A cable bundle in a 17 mm sleeve arches over a robot's elbow joint before it enters the housing. Something has to hold it at the start of that last bend, well clear of the housing.

- Datum: centre of the cable entry on the housing's flat pad; x forward, y up, z off the pad.
- Bundle: runs along x, through x 25, y −76, z 101.5.
- It is held by a bought cushioned clip with one M5 screw. The bundle's centre lies 16.5 mm to the side of that screw and 11.3 mm off the face that the clip sits on.
- Pad: four M5 threads, 10 mm deep, at x 4 and 18, y −45 and −31. The pad ends at x 25 and y −66.
- Entry fitting: a hexagon 44 mm across corners, at the datum, must stay free.
- Upper arm: it swings past behind the bracket. When the elbow runs hard into its end stop, the arm comes forward to x −5 beside the leg, from z 19 up.
- Pull on the bundle, if it snags: 100 N.
- Outside the casing, with splashes; 400 a year.

The bundle runs about 100 mm off the pad, so an angle with a tall leg is the direct answer. One laser blank with one bend makes it, in 4 mm mild steel, painted.

A 100 N pull across the leg, 101.5 mm up, gives 10.2 N m. Across a row of screw holes the foot has 37 mm of steel left, and the stress there is about 103 MPa, under half of yield for S235.

The leg is 40 mm wide and 98 mm high, with the clip's hole 85 mm up; the clip's own 16.5 mm does the rest. The leg's rear edge, at x 5, stays 10 mm ahead of the upper arm. The foot is 8 mm wider than the leg on one side, to reach the threads, which stand off-centre because the pad ends at x 25. It stops at y −24, 2 mm short of the entry fitting's hexagon. The bend's inner radius equals the thickness.

The part in build123d (millimetres):

```python
"""Elbow bracket. The origin lies at x -50, y -61, z 0 from the centre of the cable entry; the axes point the same way."""

from typing import NamedTuple
from build123d import *

PITCH = {3: 0.5, 4: 0.7, 5: 0.8, 6: 1, 8: 1.25, 10: 1.5, 12: 1.75}
CLEARANCE = {3: 3.4, 4: 4.5, 5: 5.5, 6: 6.6, 8: 9, 10: 11}
WAYS = {"+X": (1, 0, 0), "-X": (-1, 0, 0), "+Y": (0, 1, 0), "-Y": (0, -1, 0), "+Z": (0, 0, 1), "-Z": (0, 0, -1)}
LEAD_IN = 0.5


class Holes(NamedTuple):
    """Like holes in the face that looks along way at level; at holds their two other coordinates."""
    kind: str  # drill, ream, tap, sink (flat floor) or seat (H7, with a lead-in)
    way: str
    level: float
    at: list
    d: float
    depth: float
    through: bool = False
    fine: float = 0

    @property
    def pitch(self):
        return self.fine or PITCH[self.d]

    @property
    def floor(self):
        return self.level - self.depth * sum(WAYS[self.way])

    @property
    def flipped(self):
        return self._replace(way={"+": "-", "-": "+"}[self.way[0]] + self.way[1], level=self.floor)

    @property
    def drilled(self):
        return self.depth + (0 if self.through else 2 * self.pitch if self.kind == "tap" else self.kind == "ream")

    @property
    def drill_d(self):
        return round(self.d - (self.pitch if self.kind == "tap" else 0.2 * (self.kind == "ream")), 2)


class Bracket(NamedTuple):
    """Sheet angle: the foot lies on z = 0 toward +y, the leg stands behind y = 0."""
    thickness: float
    foot: tuple  # x from, x to, length
    leg: tuple  # x from, x to, height
    holes: list
    clip: tuple  # x, z of the clip's screw in the leg


def corners(u, v, centre=(0, 0)):
    return [(centre[0] + a * u, centre[1] + b * v) for a, b in ((1, 1), (-1, 1), (-1, -1), (1, -1))]


ELBOW_BRACKET = Bracket(4, (47, 95, 37), (55, 95, 98), [Holes("drill", "+Z", 4, corners(7, 7, (61, 23)), 5.5, 4, True)], (75, 85))


def facing(way, level, u=0.0, v=0.0):
    """The plane that looks along way at level, centred on the two other coordinates."""
    origin = {"X": (level, u, v), "Y": (u, level, v), "Z": (u, v, level)}[way[1]]
    return Plane(origin, x_dir=(0, 1, 0) if way[1] == "X" else (1, 0, 0), z_dir=WAYS[way])


def outline(points):
    """A polygon; a third number rounds that corner."""
    with BuildSketch() as sketch:
        Polygon(*[p[:2] for p in points], align=None)
        for x, y, radius in (p for p in points if len(p) == 3):
            fillet(sketch.vertices().sort_by_distance((x, y, 0))[0], radius)
    return sketch.face()


def raised(face, start, end, taper=0.0, on=Plane.XY, mode=Mode.ADD):
    """Extrudes face from one level of the plane to another; it narrows by the draft angle taper on the way."""
    pull = on.z_dir * (1 if end > start else -1)
    with BuildPart() as prism:
        extrude(on.offset(start) * face, abs(end - start), dir=pull)
        if taper:
            draft([f for f in prism.faces() if abs(f.normal_at().dot(pull)) < 0.5], Plane(on.offset(start).origin, z_dir=pull), taper)
    add(prism.part, mode=mode)


def turned(profile, on=Plane.XY, mode=Mode.ADD):
    """Revolves a closed profile of (radius, height) about the plane's normal."""
    return revolve(on.location * Plane.XZ.location * outline(profile), Axis(on.origin, on.z_dir), mode=mode)


def drill(*patterns, frame=Pos()):
    """Cuts hole patterns. A blind thread has its tap drill below it."""
    for holes in patterns:
        r, depth = holes.d / 2, holes.depth
        wall = [(r + LEAD_IN, 0), (r, -LEAD_IN), (r, -depth)] if holes.kind == "seat" else [(r, 0), (r, -depth)]
        if holes.drilled > depth:
            wall += [(holes.drill_d / 2, -depth), (holes.drill_d / 2, -holes.drilled)]
        tool = turned([(0, 0), *wall, (0, -holes.drilled)], mode=Mode.PRIVATE)
        add([frame * facing(holes.way, holes.level, *p).location * tool for p in holes.at], mode=Mode.SUBTRACT)


def clip_hole(bracket):
    return Holes("drill", "-Y", -bracket.thickness, [bracket.clip], CLEARANCE[5], bracket.thickness, True)


bracket = ELBOW_BRACKET

t, (x0, x1, length), (u0, u1, height) = bracket[:3]
with BuildPart() as sheet:
    raised(outline([(x0, t), (x1, t), (x1, length, 4), (x0, length, 4)]), 0, t)
    raised(outline([(t + 1, 0), (t + 1, t), (0, t, t), (0, 2 * t + 1), (-t, 2 * t + 1), (-t, 0, 2 * t)]), u0, u1, on=Plane.YZ)
    raised(outline([(u0, 2 * t), (u1, 2 * t), (u1, height, 4), (u0, height, 4)]), 0, t, on=Plane.XZ)
    drill(*bracket.holes, clip_hole(bracket))

result = sheet.part
```
